On top of a small quadcopter, a strapped battery of 250 g and 80 x 38 x 40 mm must not slide during hard manoeuvres. The part between them lies on a flat plate 31 mm wide, whose screw heads are flush. Measured from the aircraft's centre with y toward the tail, a camera mounting ends at y -52.5 mm and the battery's plug begins at y 80. Pilots move the battery to balance the aircraft: its middle sits near y 0 without a 150 g camera at y -60, and at y 36 with it. Outdoor use is dry, at 0 to 35 °C. Make 400 a year.

Grip and length are what count. With its middle at y 36 the 80 mm battery reaches back to y 76, and at y 0 it reaches forward to -40. The pad runs from about -36 to 77, so the battery rests on rubber along its whole length with the camera, and along all but 4 mm without it.

EPDM keeps its grip and flexibility over the temperature range and outdoors. The pad is 2.5 mm thick and 30 mm wide, 0.5 mm inside the plate's edge on each side, so that its rim isn't caught and peeled. Adhesive-backed sheet sticks it down without screws under the battery.

Laser cutting needs no tool, and openings cost only cutting time, though here they more than double the cut, from about 265 to 615 mm. Ten slanted slots take out about a fifth of the rubber, and there are two 5.2 mm holes. The ends come to a blunt point, and all corners are rounded, which also resists peeling.

The model, in CadQuery:

```python
"""Battery pad."""

import cadquery as cq

PAD_T = 2.5
PAD_HALF, PAD_FRONT, PAD_REAR, PAD_POINT = 15, -37, 78, 7.5
PAD_SLOT_X, PAD_SLOT_W, PAD_SLOT_SLANT = 4.8, 5.4, 1.8
PAD_SLOTS = [(-28.5, -21.5, 1), (-18.5, 0.7, -1), (5.5, 12.5, -1), (41.5, 48.5, 1), (51.5, 71, 1)]  # from, to, slant
PAD_HOLE, PAD_HOLE_D = (10, 27.7), 5.2


def rounded_plate(corners, thickness):
    """A plate of symmetric outline from the (x, y, radius) corners of its +x half, front to rear."""
    corners = corners + [(-x, y, r) for x, y, r in reversed(corners) if x]
    plate = cq.Workplane("XY").polyline([(x, y) for x, y, _ in corners]).close().extrude(thickness)
    for x, y, r in corners:
        plate = plate.edges(cq.selectors.NearestToPointSelector((x, y, thickness / 2))).fillet(r)
    return plate


# Cut from anti-slip sheet, whose pebbled face is drawn smooth
pad = rounded_plate(
    [(0, PAD_FRONT, 6), (PAD_HALF, PAD_FRONT + PAD_POINT, 2), (PAD_HALF, PAD_REAR - PAD_POINT, 3), (0, PAD_REAR, 6)],
    PAD_T,
)

slots = cq.Workplane("XY")
inner, outer = PAD_SLOT_X - PAD_SLOT_W / 2, PAD_SLOT_X + PAD_SLOT_W / 2
for front, rear, slant in PAD_SLOTS:
    rise = slant * PAD_SLOT_SLANT / 2
    slots = slots.polyline(
        [(inner, front - rise), (outer, front + rise), (outer, rear + rise), (inner, rear - rise)]
    ).close()
slots = slots.extrude(PAD_T).edges("|Z").fillet(1.6)
hole = cq.Workplane("XY").moveTo(*PAD_HOLE).circle(PAD_HOLE_D / 2).extrude(PAD_T)
slots = slots.union(hole).mirror("YZ", union=True)

result = pad.cut(slots)
```
